- Turns in an actuator and drives a nut that cannot rotate. Takes 1,000 N and 1.3 N m at 140 rpm, 2,000 N either way at a standstill, and up to 2,700 N when the motor is blocked.
- Places count forward from the front face of the thrust bearing's inner ring.
- Bearing: bore 8, from -11 to 0.
- Thrust collar: bore 8.1, chamfered to 8.9; it takes the push on a face at 2.5, inside a cup 12.5 across.
- Drive gear: bore 8 with two flats 6.5 apart, from -22.8 to -11. Behind it an M6 lock nut, 7 high, clamps gear, bearing and collar together.
- Tail bush: bore 4, from -34.8 to -30.8.
- Nut: 27 long, trapezoidal thread 12 x 3, travelling between 6 and 244.
- Guide ring at the front: bore 8.1, 3.5 long, from 244. It must float, held by a washer and an M4 screw.
- 50,000 a year.

Nothing on the screw needs to be larger than its 12 mm thread, so it is turned from 12 mm bright C45 bar. The thread is cut against a tailstock, because the piece is 282 mm long and slender. Its 8.5 mm root buckles at about 12 kN over the longest free length, more than four times the worst load.

The push needs a full face, which a thread cannot give. A plain ring 2 mm long is left at 2.5 mm, and the thread runs out in a 5 mm groove in front of it. The ring presses on the collar at roughly 50 MPa.

Behind it the bearing's journal is ground to k5. The gear's seat is 0.1 mm smaller, so the bearing slides over it, and has two milled flats. The pull passes the 4.6 mm relief of the M6 thread: 2,700 N / 16.6 mm² = 163 MPa, before the clamp.

The front pilot is 3.7 mm long, 0.2 more than the guide, so the washer cannot pinch it.

The part in build123d (millimetres):

```python
"""Lead screw. Its thread is cut instead of rolled.

z runs forward; the front face of the bearing's inner ring, from which the brief counts, lies at z = 7.5.
"""

from math import radians, tan
from build123d import *

STROKE = 200
OVERTRAVEL = 5.5  # from each end of the stroke to hard contact; the switches trip 1.5 before that end, and the unloaded motor runs on by 2 to about 6
LEAD_IN = 0.4  # chamfer of bores, spigots and shaft ends
BEARING_BORE = 8
BEARING_Z = -3.5
BUSH_BORE = 4
NUT_Z = 19  # its rear face, drawn in
NUT_COLLAR = 13
NUT_SPIGOT = 14
SCREW_D, LEAD, SCREW_ROOT, FLANK = 12, 3, 8.5, 15
THREAD_PLAY = 0.08
SHOULDER_Z, SHOULDER_L = 10, 2  # a plain, full ring that takes the push and the lock nut's clamp
RUN_OUT_D, RUN_OUT_W = 8.4, 5
THREAD_START = SHOULDER_Z + SHOULDER_L + RUN_OUT_W
THREAD_END = NUT_Z + NUT_COLLAR + NUT_SPIGOT + STROKE + OVERTRAVEL
PILOT_D, PILOT_L = 8, 3.7  # the tip guide floats on it
SHAFT_PLAY = 0.04  # comes off the shaft where a piece slips on
DRIVE_FLATS, DRIVE_PLAY = 6.5, 0.1
TAIL_THREAD_D, TAIL_THREAD_END, TAIL_END = 6, -22.6, -26.8
TAIL_RELIEF_D, TAIL_RELIEF_W = 4.6, 1.5
OUTPUT_Z = -12.3
OUTPUT_WEB = 3


def taper(length, angle):
    return abs(length) * tan(radians(angle))


LOCK_NUT_Z = OUTPUT_Z - OUTPUT_WEB
DRIVE_END = LOCK_NUT_Z + TAIL_RELIEF_W  # the thread's relief lies inside the gear, so that the nut sits on full thread
TIP_HOLE_DEPTH = 12
UP = (Align.CENTER, Align.CENTER, Align.MIN)


def turned(*points):
    """Half section (radius, z) of a round feature, to be revolved about z."""
    with BuildSketch(Plane.XZ) as section:
        Polygon(*points, align=None)
    return section.sketch


def post(at, d, z0, z1, draft=0, mode=Mode.ADD):
    """A round boss or core: d across at z0, narrowing by the draft toward z1."""
    with Locations(Plane((*at, z0), x_dir=(1, 0, 0), z_dir=(0, 0, z1 - z0))):
        if draft:
            Cone(d / 2, d / 2 - taper(z1 - z0, draft), abs(z1 - z0), align=UP, mode=mode)
        else:
            Cylinder(d / 2, abs(z1 - z0), align=UP, mode=mode)


def bore(at, d, z0, z1, lead_in=0, draft=0):
    """A hole from its mouth at z0 to z1."""
    post(at, d, z0, z1, draft, Mode.SUBTRACT)
    if lead_in:
        post(at, d + 2 * lead_in, z0, z0 + (lead_in if z1 > z0 else -lead_in), 45, Mode.SUBTRACT)


def groove_width(d, inside=False):
    """Of the trapezoidal thread's groove at diameter d."""
    opening = (d - (SCREW_D - LEAD / 2)) * tan(radians(FLANK))
    return LEAD / 2 + THREAD_PLAY + (-opening if inside else opening)


def thread_turn(root, mouth):
    """One right-handed turn of the groove, starting on +x at z = 0."""
    at_root, at_mouth = (groove_width(d, root > mouth) / 2 for d in (root, mouth))
    with BuildPart() as groove:
        with BuildLine() as path:
            Helix(LEAD, LEAD, root / 2)
        sweep(turned((root / 2, -at_root), (mouth / 2, -at_mouth), (mouth / 2, at_mouth), (root / 2, at_root)), path.line, is_frenet=True)
    return groove.part


def screw_tail_profile(stock=0):
    """Tail journal, lock nut thread, gear seat, and the journal for bearing and collar (ground k5)"""
    tail, thread, neck = (BUSH_BORE - SHAFT_PLAY) / 2, TAIL_THREAD_D / 2, TAIL_RELIEF_D / 2
    seat, journal = (BEARING_BORE - DRIVE_PLAY) / 2, BEARING_BORE / 2 + stock
    return [
        (tail - LEAD_IN, TAIL_END), (tail, TAIL_END + LEAD_IN), (tail, TAIL_THREAD_END),
        (neck, TAIL_THREAD_END), (thread, TAIL_THREAD_END + thread - neck), (thread, DRIVE_END),
        (seat - LEAD_IN, DRIVE_END), (seat, DRIVE_END + LEAD_IN), (seat, BEARING_Z - LEAD_IN),
        (journal, BEARING_Z), (journal, SHOULDER_Z), (SCREW_D / 2, SHOULDER_Z),
    ]


def screw_tip_profile():
    pilot, end = (PILOT_D - DRIVE_PLAY) / 2, THREAD_END + PILOT_L
    return [(SCREW_D / 2, THREAD_END), (pilot, THREAD_END), (pilot, end - LEAD_IN), (pilot - LEAD_IN, end)]


end, turn = THREAD_END + PILOT_L, thread_turn(SCREW_ROOT, SCREW_D + 0.4)
with BuildPart() as screw:
    revolve(turned((0, TAIL_END), *screw_tail_profile(), *screw_tip_profile(), (0, end)), Axis.Z)
    for root, width, z in ((TAIL_RELIEF_D, TAIL_RELIEF_W, DRIVE_END), (RUN_OUT_D, RUN_OUT_W, THREAD_START)):  # run-outs of both threads
        revolve(turned((root / 2, z - width), (SCREW_D, z - width), (SCREW_D, z), (root / 2, z)), Axis.Z, mode=Mode.SUBTRACT)
    with Locations(*[(0, side * ((DRIVE_FLATS - DRIVE_PLAY) / 2 + 1), DRIVE_END) for side in (1, -1)]):
        Box(SCREW_D, 2, BEARING_Z + LEAD_IN - DRIVE_END, align=UP, mode=Mode.SUBTRACT)
    bore((0, 0), 4, end, end - TIP_HOLE_DEPTH)
    with Locations(*[(0, 0, NUT_Z + LEAD * (k + 0.5)) for k in range(-2, int((THREAD_END - NUT_Z) / LEAD) + 1)]):
        add(turn, mode=Mode.SUBTRACT)

result = screw.part
```
